Under the earthed steel lid of an oil-filled capacitor lie conductors at 480 V. This part keeps them apart. Datum: the lid's centre.

What it must fit:
- The can's inside, 111.8 x 91.2 mm with 14.4 mm corners.
- Three ceramic collars, 17 mm in diameter, at x = -24, 0, 24. They are riveted tight against the lid, and nothing soft may get into that joint.
- The oil filling hole, 4.1 mm in diameter, at y = 15 above the middle collar. It must stay open.
- A stiff beam underneath, which presses the part against the lid beyond x = ±49: up to 780 N on about 160 mm² at each end.

It is dried under vacuum and stays in oil for life. 12,000 a year.

A flat sheet is enough here, so I cut it from 1 mm pressboard on a steel-rule die. Pressboard soaks up oil and insulates well in it. The beam's ends press on it with 780 / 160 = 4.9 MPa.

The outline is 111.2 x 90.6 mm, which leaves 0.3 mm to the can all round; the sheet covers nearly the whole lid and still drops in freely.

The holes for the collars are 18 mm, 0.5 mm larger all round. The sheet therefore goes on after riveting and stays out of the clamped joint. The middle hole is a slot that runs 15 mm further, to the filling hole. One cut thus serves both, without a thin web of board between two holes.

The model, in build123d:

```python
"""Lid insulator."""

from build123d import *

CAN_L = 113
CAN_W = 92.4
CAN_R = 15
FILL_Y = 15
STUD_PITCH = 24
INSULATOR_T, INSULATOR_INSET, COLLAR_HOLE = 1, 0.9, 18


def can_outline(grow, z=0):
    """The can's plan, grown on all sides, at height z."""
    with BuildSketch(Plane.XY.offset(z)) as plan:
        RectangleRounded(CAN_L + 2 * grow, CAN_W + 2 * grow, CAN_R + grow)
    return plan.sketch


with BuildPart() as insulator:
    with BuildSketch():
        add(can_outline(-INSULATOR_INSET))
        with GridLocations(2 * STUD_PITCH, 0, 2, 1):
            Circle(COLLAR_HOLE / 2, mode=Mode.SUBTRACT)
        with Locations((0, FILL_Y / 2)):  # the middle hole runs on under the fill hole
            SlotCenterToCenter(FILL_Y, COLLAR_HOLE, rotation=90, mode=Mode.SUBTRACT)
    extrude(amount=INSULATOR_T)

result = insulator.part
```
